Seven electrical boxes, 1.9 kg together, need a carrier between two frame tubes under a vehicle's deck. The whole set is wired on the bench and lowered in.

Origin midway between the tubes, y rearward. The tubes are 25.4 wide, at y = ±132.5, with M5 threads on top at x = ±170. A sensor channel 90 wide already lies on the front tube, centred, and covers its full width.

Four boxes stand at x = ±47 and ±141, each with M4 screws at y = -78.5 and 53.5. Three smaller ones lie across at y = 92.5, centred at x = 0 and ±130, with M4 screws 52 to each side. Fitters must be able to swap any box from above, without holding a nut.

Spring seats limit the width to x = ±204.9 near the front tube. Dry, dusty halls; 100 a year.

A flat sheet is enough here. The boxes weigh 19 N over a span of 265 mm, which gives about 3 MPa in sheet 1.9 mm thick, so no folded edges are needed.

I use galvanised steel, laser-cut, because it needs no coating afterwards and stays dry under the deck. The outline is 396 x 290.4. That reaches across both tubes and leaves nearly 7 mm to the spring seats on each side. A notch 96 wide in the front edge passes the sensor channel with 3 mm a side.

Fourteen 5.4 mm holes take pressed-in M4 nuts from below, so every box unscrews from above. The four mounting holes are 6.6 mm for M5 screws, which allows 0.8 mm each way for the position of the welded tubes.

The model, in CadQuery:

```python
"""Drive plate."""

import cadquery as cq

PANEL = 1.9
TUBE = 25.4
CLEAR = {3: 3.4, 4: 4.5, 5: 5.5, 6: 6.6, 8: 9}  # clearance holes
CLINCH_HOLE = {4: 5.4, 5: 6.4, 6: 8.7}
AXLE_Y = 970
PIVOT_Y = AXLE_Y + 110
SPRING_Y = AXLE_Y - 110
CENTRE_CROSS_Y = (540, SPRING_Y - 45, PIVOT_Y)
PLATE_SCREW_X = 170
BRIDGE_W = 90
DRIVE_PLATE_W = 396
DRIVE_PLATE_Y, DRIVE_PLATE_SPAN = sum(CENTRE_CROSS_Y[1:]) / 2, CENTRE_CROSS_Y[2] - CENTRE_CROSS_Y[1]
SERVO_X, SERVO_Y, SERVO_SCREW = (-141, -47, 47, 141), AXLE_Y - 35, 66  # three drives and the brake chopper
BOX_X, BOX_Y, BOX_SCREW = (130, 0, -130), AXLE_Y + 70, 52  # bus block, brake block, sensor box

notch = (
    cq.Workplane("XY")
    .center(0, -DRIVE_PLATE_SPAN / 2)
    .rect(BRIDGE_W + 6, TUBE + 6)
    .extrude(PANEL)
    .edges("|Z and >Y")
    .fillet(3)
)

plate = (
    cq.Workplane("XY")
    .rect(DRIVE_PLATE_W, DRIVE_PLATE_SPAN + TUBE)
    .extrude(PANEL)
    .edges("|Z")
    .fillet(6)
    .cut(notch)
)

plate = (
    plate.faces(">Z")
    .workplane(origin=(0, 0, 0))
    .rarray(2 * PLATE_SCREW_X, DRIVE_PLATE_SPAN, 2, 2)
    .hole(CLEAR[6])
    .pushPoints([(x, SERVO_Y - DRIVE_PLATE_Y + dy) for x in SERVO_X for dy in (-SERVO_SCREW, SERVO_SCREW)])
    .hole(CLINCH_HOLE[4])
    .pushPoints([(x + dx, BOX_Y - DRIVE_PLATE_Y) for x in BOX_X for dx in (-BOX_SCREW, BOX_SCREW)])
    .hole(CLINCH_HOLE[4])
)

result = plate
```
